- Job: the fixed centre of a small robot's turntable. It carries the turntable bearing and stops a gearbox shaft from turning, so that the gearbox drives the turntable round.
- Datum: the turning axis and the floor of the base plate's pocket, z = 0.
- Base plate: pocket 48 mm across, 2 deep. M4 screws come up 6 mm at radius 20, at 60, 180 and 300°. A 3 mm dowel stands 4.2 high at radius 20, 240°.
- Bearing: inner ring 20 bore, 12 wide, lower face at z = 7, six M3 threads on a 28 circle starting at 30°. Its outer ring, from 41.7 to 70 mm across, must turn freely.
- Shaft: 8 mm, from above, with a 12 mm collar ending at z = 20. Key 3 wide from z = 0 to 16, its top 5.2 from the axis, at 0°.
- Load: 4 N m both ways, 13 N m tilt, 46 N weight.
- 1,000 a year.

The part has to centre three things on one axis: pocket, bearing and shaft. Turning does that, so it is a stepped C45 piece with a broached keyway. At 4 N m the key pushes with 4 / 0.004 = 1,000 N, and the load reverses all day, which steel threads and keyway flanks stand well.

The flange is 47.98 mm across and 6.5 thick, enough for the M4 threads. A 35 mm step, 0.5 high, lifts the inner ring to z = 7 and leaves the outer ring 0.5 mm clear of the flange. The 19.99 mm pilot is 11 long and ends 1 mm inside the ring.

Six M3 screws go up into the ring from counterbores 3.3 deep, so their heads stay off the pocket floor. Two M4 set screws lock the shaft, one on the key and one at 120°. Both run midway between the ring's screws. Their outer 10 mm is drilled clear, so only the inner part is tapped.

CAD program (CadQuery, mm):

```python
"""Base hub."""

import math
import cadquery as cq


def polar(radius, angle):
    return (radius * math.cos(math.radians(angle)), radius * math.sin(math.radians(angle)))


def circle_of(diameter, count, start=0):
    return [polar(diameter / 2, start + k * 360 / count) for k in range(count)]


LEAD = 0.3  # lead-in chamfer
FIT = 0.02  # comes off a spigot or journal
DOWEL, DOWEL_PLAY = 3, 0.03  # a dowel is pressed into one piece and slides into the other
CLEAR = {3: 3.4, 4: 4.5, 5: 5.5}
GEAR_SHAFT = 8
KEY = 3
KEYWAY_TO = GEAR_SHAFT / 2 + 1.4
SLEW_BORE = 20
SLEW_INNER_SCREWS = circle_of(28, 6, 30)
SLEW_HEAD_SINK = 3.3
BASE_HUB_FLANGE, BASE_HUB_STEP, BASE_HUB_RISE = (48, 6.5), (35, 0.5), 11
BASE_SCREWS, BASE_DOWEL = circle_of(40, 3, 60), polar(20, 240)
BASE_SET_SCREWS, SET_SCREW_SINK = (0, 120), (4.2, 10)  # one on the key, one on the shaft


def keyed_bore(part, length):
    """For the gearhead's 8 mm shaft; keyway to DIN 6885."""
    keyway = cq.Workplane("XY").box(KEYWAY_TO, KEY, length, centered=(False, True, False))
    return (
        part.copyWorkplane(cq.Workplane("XY"))
        .circle(GEAR_SHAFT / 2)
        .cutBlind(length)
        .edges(cq.selectors.RadiusNthSelector(0))
        .chamfer(LEAD)
        .cut(keyway)
    )


flange, pilot, thick = BASE_HUB_FLANGE[0] - FIT, SLEW_BORE - FIT / 2, BASE_HUB_FLANGE[1]
high = thick + BASE_HUB_STEP[1] + BASE_HUB_RISE

hub = (
    cq.Workplane("XY")
    .circle(flange / 2)
    .extrude(thick)
    .faces("<Z or >Z")
    .edges()
    .chamfer(LEAD)
    .copyWorkplane(cq.Workplane("XY", origin=(0, 0, thick)))
    .circle(BASE_HUB_STEP[0] / 2)
    .extrude(BASE_HUB_STEP[1])
    .copyWorkplane(cq.Workplane("XY", origin=(0, 0, high - BASE_HUB_RISE)))
    .circle(pilot / 2)
    .extrude(BASE_HUB_RISE)
    .faces(">Z")
    .edges()
    .chamfer(LEAD)
)
hub = keyed_bore(hub, high)

hub = (
    hub.copyWorkplane(cq.Workplane("XY"))
    .pushPoints(SLEW_INNER_SCREWS)
    .circle(CLEAR[3] / 2)
    .cutBlind(high)
    .copyWorkplane(cq.Workplane("XY"))
    .pushPoints(SLEW_INNER_SCREWS)
    .circle(3)
    .cutBlind(SLEW_HEAD_SINK)
    .copyWorkplane(cq.Workplane("XY"))
    .pushPoints(BASE_SCREWS)
    .circle(4 / 2)
    .cutBlind(high)
    .copyWorkplane(cq.Workplane("XY"))
    .pushPoints([BASE_DOWEL])
    .circle((DOWEL + DOWEL_PLAY) / 2)
    .cutBlind(high)
    .faces("<Z")
    .edges(cq.selectors.RadiusNthSelector(0))
    .chamfer(LEAD)
)

for angle in BASE_SET_SCREWS:
    side = cq.Plane(
        origin=(*polar(flange / 2, angle), thick / 2),
        xDir=(0, 0, 1),
        normal=(*polar(1, angle), 0),
    )
    hub = (
        hub.copyWorkplane(cq.Workplane(side))
        .pushPoints([(0, 0)])
        .cboreHole(4, SET_SCREW_SINK[0], SET_SCREW_SINK[1], flange / 2 - GEAR_SHAFT / 4)
    )

result = hub
```
